Inside a bicycle's front hub, a sleeve carries the inner rings of both bearings and stays still while the wheel turns. Measure from the middle of the hub.

- Two bearings, 15 mm bore and 7 mm wide, sit between 33 and 40 mm on each side. Shoulders in the hub stop their outer rings at 33 mm.
- A 12 mm through axle slides through the sleeve. Tightened to 12 Nm, it squeezes end caps, inner rings and sleeve together with about 5 kN.
- The end caps start at 40 mm. Their bores are 15.1 mm wide and 6.5 mm deep, and an O-ring in each grips the sleeve between 43 and 44.3 mm.
- The inner rings must not creep on their seats, and the bearings must not be pinched sideways.
- Some water gets in.
- One per wheel: 10,000 a year.

The sleeve is a strut: it holds the inner rings apart, so that the clamping force goes through it and not through the balls.

Its shoulders are 66.1 mm apart, 33.05 mm on each side, and the hub's are 66 mm apart. 5 kN shortens the sleeve by 45 MPa × 66.1 mm / 71,000 MPa = 0.04 mm. If it were just as long as the hub's 66 mm, the inner rings would then move inward, the outer rings couldn't follow, and the bearings would be pinched. This length is held to ±0.02 mm, and the hub's designer is asked to hold the 66 mm as closely. The second bearing is pressed in by both its rings, with the first propped under both of its own, until it stops on the sleeve. Its outer ring then has room to follow: even at worst, 0.1 − 0.04 − 0.04 = 0.02 mm is left between it and the hub's shoulder.

Between the bearings it is 17 mm across with a 12.2 mm bore, and 5 kN gives 45 MPa. The tight place is the shoulder against each ring, only 1 mm high, and the ring's rounded corner takes about 0.3 mm of that: 5,000 N on 36 mm² is 140 MPa. The wall under the bearings is just 1.4 mm. So it is 7075-T6, which bears that with plenty in hand and is lighter than steel.

It is turned from bar and anodised, with the seats masked to keep their size. They are 0.008 mm over the bearings' bore, so the rings don't creep. The ends run on to 46 mm to carry the caps and their O-rings, 0.55 mm short of the caps' floors, so the caps press on the rings and not on the sleeve. Chamfers lead the bearings on.

The part in OpenSCAD (millimetres):

```openscad
// Front hub sleeve.

$fn = 96;

AXLE_HOLE = 12.2;
SHAFT_FIT = 0.008;
LEAD_IN = 0.5;
SLEEVE_SEAT = 15 + SHAFT_FIT;

// shoulders 0.1 mm further apart than the hub's, as the axle's squeeze shortens the sleeve
half = 46;
right = -33.05;
left = 33.05;

// [diameter, z] around the half section
FRONT_SLEEVE = [
    [AXLE_HOLE, half],
    [AXLE_HOLE, -half],
    [14, -half],
    [SLEEVE_SEAT, LEAD_IN - half],
    [SLEEVE_SEAT, right],
    [17, right],
    [17, left],
    [SLEEVE_SEAT, left],
    [SLEEVE_SEAT, half - LEAD_IN],
    [14, half],
];

rotate_extrude()
    polygon([for (p = FRONT_SLEEVE) [p[0] / 2, p[1]]]);
```
